Four motor leads leave a welding robot's turret through its deck, and this plate closes the opening and holds their glands.
- Datum: turret axis and deck face; angles from the robot's left toward its rear.
- Deck opening: a curved slot, radii 105 to 136, its round ends centred at 10° and 81°.
- Deck threads, M5: radius 141.5 at 0°, 48° and 95°; radius 99 at 0° and 95°.
- Glands, M16 × 1.5: three straight ones, 19 across flats, and one elbow with a 30 mm collar. They are fitted from above, with the plate already in place.
- Neighbours: a motor flange whose corners reach radius 85; a lifting eye at radius 122, -13°, with a 25 mm collar; the deck ends at radius 150.
- Splashes and weld spatter; 400 a year.

Nuts below the plate would be out of reach, so the plate itself must hold the glands. I make it 8 mm thick, which gives an M16 × 1.5 thread five turns. S235 sheet is enough, laser-cut to outline and then tapped. The deck's face is as cast here and would let splashes creep under the plate, so the plate is bedded in liquid sealant.

The outline is a sector from radius 92 to 147 and from -4° to 100°. It passes the motor's corners and the lifting eye's collar by about 7 each, and stays on the deck.

The three straight glands stand on radius 122 at 10°, 24° and 40°. The closest two are 30 apart, so a spanner fits round the 19 mm hexagons. The elbow stands alone at 76°, where its collar has room and its outlet can be turned. Five 5.5 holes take the screws, and the corners are rounded to 3.

The model, in build123d:

```python
"""Gland plate. z is 0 at the floor under the robot, so the deck face lies at z = 268."""

import math
from collections import namedtuple
from build123d import *

GROUND = Location()
PITCH = {3: 0.5, 4: 0.7, 5: 0.8, 6: 1, 8: 1.25, 10: 1.5, 12: 1.75, 16: 2}
CLEAR = {3: 3.4, 4: 4.5, 5: 5.5, 6: 6.6, 8: 9, 10: 11, 12: 13.5, 16: 18}
TAP_DRILL = {3: 2.5, 4: 3.3, 5: 4.2, 6: 5, 8: 6.8, 10: 8.5, 12: 10.2, 16: 14}
DRILL_POINT = 0.182  # of the diameter, 140 degrees
ADD = Mode.ADD
CUT = Mode.SUBTRACT
Holes = namedtuple("Holes", "axis way face points kind d depth through sink", defaults=(False, None))
Via = namedtuple("Via", "u v")  # a point that an arc passes through


def polar(r, angle, centre=(0, 0)):
    return centre[0] + r * math.cos(math.radians(angle)), centre[1] + r * math.sin(math.radians(angle))


def sector(r0, r1, a0, a1):
    mid = (a0 + a1) / 2
    return [polar(r0, a0), polar(r1, a0), Via(*polar(r1, mid)), polar(r1, a1), polar(r0, a1), Via(*polar(r0, mid))]


def xyz(axis, u, v, w):
    return Vector({"X": (w, u, v), "Y": (u, w, v), "Z": (u, v, w)}[axis])


def along(axis, way, u, v, w):
    """A place whose z points along an axis, one way or the other."""
    return Plane(xyz(axis, u, v, w), x_dir=xyz(axis, 1, 0, 0), z_dir=xyz(axis, 0, 0, way)).location


DECK = 268
PLATE = (92, 147, -4, 100)
PLATE_T = 8
PLATE_HOLES = Holes("Z", 1, DECK, [polar(141.5, 0), polar(141.5, 48), polar(141.5, 95), polar(99, 95), polar(99, 0)], "tap", 5, 10)
GLANDS = [polar(122, a) for a in (10, 24, 40)]
CONDUIT_AT = polar(120, 76)


def segments(points):
    """The lines and arcs of a closed outline of corners (u, v), rounded corners (u, v, radius) and Via points."""
    run = []
    for before, here, after in zip(points[-1:] + points[:-1], points, points[1:] + points[:1]):
        p = Vector(*here[:2])
        if isinstance(here, Via):
            run.append((Vector(*before[:2]), p, Vector(*after[:2])))
        elif len(here) == 3 and here[2]:
            a, b = (Vector(*before[:2]) - p).normalized(), (Vector(*after[:2]) - p).normalized()
            half = math.acos(a.dot(b)) / 2
            reach = here[2] / math.tan(half)
            run.append((p + a * reach, p + (a + b).normalized() * (here[2] / math.sin(half) - here[2]), p + b * reach))
        else:
            run.append((p,))
    out = []
    for this, following in zip(run, run[1:] + run[:1]):
        if len(this) == 3:
            out.append(this)
        if (this[-1] - following[0]).length > 1e-6:
            out.append((this[-1], following[0]))
    return out


def face_of(points, place):
    edges = [[place(p.X, p.Y) for p in s] for s in segments(list(points))]
    return Face(Wire([Edge.make_line(*e) if len(e) == 2 else Edge.make_three_point_arc(*e) for e in edges]))


def sketch(axis, w, points):
    return face_of(points, lambda u, v: xyz(axis, u, v, w))


def prism(axis, a, b, points, mode=ADD, draft=0.0):
    """An outline extruded from a to b along an axis; with draft it narrows toward b."""
    face, way = sketch(axis, a, points), xyz(axis, 0, 0, b - a).normalized()
    return extrude(face if face.normal_at().dot(way) > 0 else sketch(axis, a, points[::-1]), abs(b - a), dir=way, taper=draft, mode=mode)


def drilled_depth(holes):
    """How deep the drill's full diameter goes."""
    return holes.depth + (0 if holes.through else {"tap": 2.5 * PITCH.get(holes.d, 0), "ream": 2, "drill": 0}[holes.kind])


def drill_d(holes):
    return {"tap": TAP_DRILL.get(holes.d), "ream": round(holes.d - 0.2, 1), "drill": holes.d}[holes.kind]


def drill(*patterns, frame=GROUND):
    """Patterns of drilled, tapped and reamed holes, with their counterbores."""
    tools = []
    for h in patterns:
        top, core, deep = (3 if h.sink else 0), drill_d(h) / 2, drilled_depth(h)
        section = [(0, top)] + ([(h.sink[0] / 2, top), (h.sink[0] / 2, -h.sink[1]), (h.d / 2, -h.sink[1])] if h.sink else [(h.d / 2, 0)]) + [(h.d / 2, -h.depth)]
        if h.through:
            section += [(0, -h.depth)]
        else:
            section += ([(core, -h.depth), (core, -deep)] if deep > h.depth else []) + [(0, -deep - 2 * core * DRILL_POINT)]
        tool = Solid.revolve(face_of(section, lambda r, w: Vector(r, 0, w)), 360, Axis.Z)
        tools += [tool.moved(frame * along(h.axis, h.way, *p, h.face)) for p in h.points]
    add(tools, mode=CUT)


def cleared(holes, face, thick):
    """The clearance holes in a plate that screws into these tapped holes pass."""
    return Holes(holes.axis, holes.way, face, holes.points, "drill", CLEAR[holes.d], thick, True)


GLAND_TAPS = Holes("Z", 1, DECK + PLATE_T, GLANDS + [CONDUIT_AT], "tap", 16, PLATE_T, True)  # M16 x 1.5

with BuildPart() as plate:
    prism("Z", DECK, DECK + PLATE_T, sector(*PLATE))
    fillet(plate.edges().filter_by(Axis.Z), 3)
    drill(cleared(PLATE_HOLES, DECK + PLATE_T, PLATE_T), GLAND_TAPS)

result = plate.part
```
